Each mast of an uncrewed vessel ends in a tube, 25 mm outside and 19 mm inside. A bought instrument head has to stand on it.

- The head has a female marine thread, 1"-14 UNS (25.4 mm), 24 mm deep, and seats on its lower rim.
- The tube's wall has a 3.4 mm hole for a stainless M3 screw, 11 mm below its top.
- A 5 mm cable runs from the head down the tube.
- Wind of 30 m/s on a head up to 84 mm wide and 118 mm high: about 6 N. Screwing the head on and off must not turn the part in the tube.
- Salt spray for months; the tube is aluminium.
- Three per vessel, 30 a year.

Everything here is round about one axis, so I turn it from 6061 bar. That matches the tube and avoids a galvanic couple with it; anodising protects it. The stainless screw still makes a couple, but it is small beside the aluminium, and threadlocker keeps salt water out of its thread.

A spigot of 18.9 × 40 mm goes into the 19 mm bore with 0.1 mm for adhesive. A 28 × 4 mm collar covers the tube's end and gives the head a face to seat on. The thread stands 20 mm above it, so it stops 4 mm short of the bottom of the head's socket and the rim lands first. A relief of 22.5 mm diameter lets the threading tool run out before the collar.

The cable passes through a 10 mm bore. That leaves 4.45 mm of spigot wall, nearly nine turns for the M3 screw. The screw locks the part against turning when a head is changed.

The model, in build123d:

```python
"""Head mount."""

from build123d import *

MAST_D, MAST_WALL = 25, 3
SPIGOT_L = 40
MAST_BORE = 10
MOUNT_D = 25.4
MOUNT_L = 20
MOUNT_COLLAR = (28, 4)
MOUNT_SCREW_DROP = 11
DOWN = (Align.CENTER, Align.CENTER, Align.MAX)
Y = Vector(0, 1, 0)


def facing(at, way):
    """A place whose z points that way."""
    return Location(Plane(at, z_dir=way))


def holes(places, d, depth):
    """Holes that go in against each place's z."""
    with Locations(*places):
        Cylinder(d / 2, depth, align=DOWN, mode=Mode.SUBTRACT)


def turned(*corners):
    """Revolves a section of (diameter, z) corners about Z; a third number chamfers that corner."""
    points, outline = [Vector(c[0] / 2, c[1]) for c in corners], []
    for k, (corner, p) in enumerate(zip(corners, points)):
        beside = (points[k - 1], points[(k + 1) % len(points)])
        outline += [p + (q - p).normalized() * corner[2] for q in beside] if len(corner) > 2 else [p]
    revolve(Plane.XZ * Face(Wire.make_polygon(outline)), Axis.Z)


SPIGOT_D = MAST_D - 2 * MAST_WALL - 0.1


def mount_screw(top, d):
    """Its place on the starboard side of a round of that diameter."""
    return facing((0, -d / 2, top - MOUNT_SCREW_DROP), -Y)


MOUNT_RELIEF = (22.5, 4.15)

d, t = MOUNT_COLLAR
with BuildPart() as mount:
    turned((MAST_BORE, -SPIGOT_L), (SPIGOT_D, -SPIGOT_L, 1), (SPIGOT_D, 0), (d, 0), (d, t), (MOUNT_RELIEF[0], t), (MOUNT_RELIEF[0], t + MOUNT_RELIEF[1]), (MOUNT_D, t + MOUNT_RELIEF[1]), (MOUNT_D, t + MOUNT_L, 1.2), (MAST_BORE, t + MOUNT_L))
    holes([mount_screw(0, SPIGOT_D)], 3, SPIGOT_D / 2)

result = mount.part
```
